This is the long member between a robot's shoulder and elbow. Metal end fittings already exist for both ends: each has a plug 111.0 mm across and 44 long, to be bonded in, and a shoulder on which your part butts. The shoulders are 566 mm apart.

Each plug also has six M5 threads round it, 22 mm from the shoulder, the first at 30° and then every 60°. Their screws back up the adhesive and must not stand proud, since a hose runs along the outside. Clamps for that hose grip a round member of 120 mm. Two power cores and a signal cable pass inside.

With the arm stretched, bending averages 500 N m along the part; an emergency stop reaches 1,380 N m. The less the end sags, the better a carton is placed. Weight counts against the shoulder motor. 200 a year.

Standard 6061-T6 tube, 120 × 5 mm, suits the clamps and leaves room for the cables.

Stiffness sets the wall. At 500 N m the tube's ends tilt by 500 × 0.566 / (70 GPa × 3.0 × 10⁻⁶ m⁴) = 0.0013 rad. Strength is ample: at the drilled end an emergency stop gives about 36 MPa.

The tube is sawn, then faced to 566 mm so that both fittings butt squarely. A drawn bore of 110 mm isn't true enough for bonding, so each end is bored to 111.2 mm, 45 mm deep. That cleans up the mill's tolerance and leaves an even 0.1 mm of adhesive round the plug. The extra 1 mm of depth makes sure that the shoulder seats first.

Six holes at each end are countersunk for M5 screws, whose heads lie 0.4 mm under the round skin. At the bored end the wall is 4.4 mm, still deeper than the countersink.

The part in OpenSCAD (millimetres):

```openscad
/* Upper arm tube. */

$fn = 192;

CLEARANCE = 5.5;  // M5
SUNK_HEAD = 11.2;  // ISO 10642, M5
SUNK = 0.4;  // how far a head lies under a round face

SHOULDER_NECK_X = 116;
UPPER_ARM = 810;
UPPER_R = 60;  // tube
UPPER_WALL = 5;
PLUG = 44;
TUBE_SCREWS = 6;
TUBE_SKIM = 0.6;  // bored out of the tubes' ends, which cleans up the mill's tolerance
SHOULDER_FLARE_LENGTH = 30;
ELBOW_FLARE_LENGTH = 12;
KNUCKLE_X = 86;
UPPER_TUBE = UPPER_ARM - SHOULDER_NECK_X - SHOULDER_FLARE_LENGTH - ELBOW_FLARE_LENGTH - KNUCKLE_X;
eps = 0.01;

// Hole for an ISO 10642 screw; the origin is the top of the head.
module countersink(depth) {
    head = SUNK_HEAD / 2;
    clear = CLEARANCE / 2;
    rotate_extrude()
        polygon([[0, 1], [head + 1, 1], [clear, clear - head], [clear, -depth], [0, -depth]]);
}

// Places round a barrel, each with its z pointing outward.
module spokes(radius, count, z, phase = 0) {
    for (k = [0 : count - 1])
        rotate([0, 0, phase + 360 * k / count])
            translate([radius, 0, z])
                rotate([0, 90, 0])
                    children();
}

module tube(radius, wall, length) {
    difference() {
        cylinder(r = radius, h = length);
        translate([0, 0, -1])
            cylinder(r = radius - wall, h = length + 2);

        // bored for the plugs
        for (z = [-eps, length - PLUG - 1])
            translate([0, 0, z])
                cylinder(r = radius - wall + TUBE_SKIM, h = PLUG + 1 + eps);

        for (z = [PLUG / 2, length - PLUG / 2])
            spokes(radius - SUNK, TUBE_SCREWS, z, 30)
                countersink(wall + 1);
    }
}

tube(UPPER_R, UPPER_WALL, UPPER_TUBE);
```
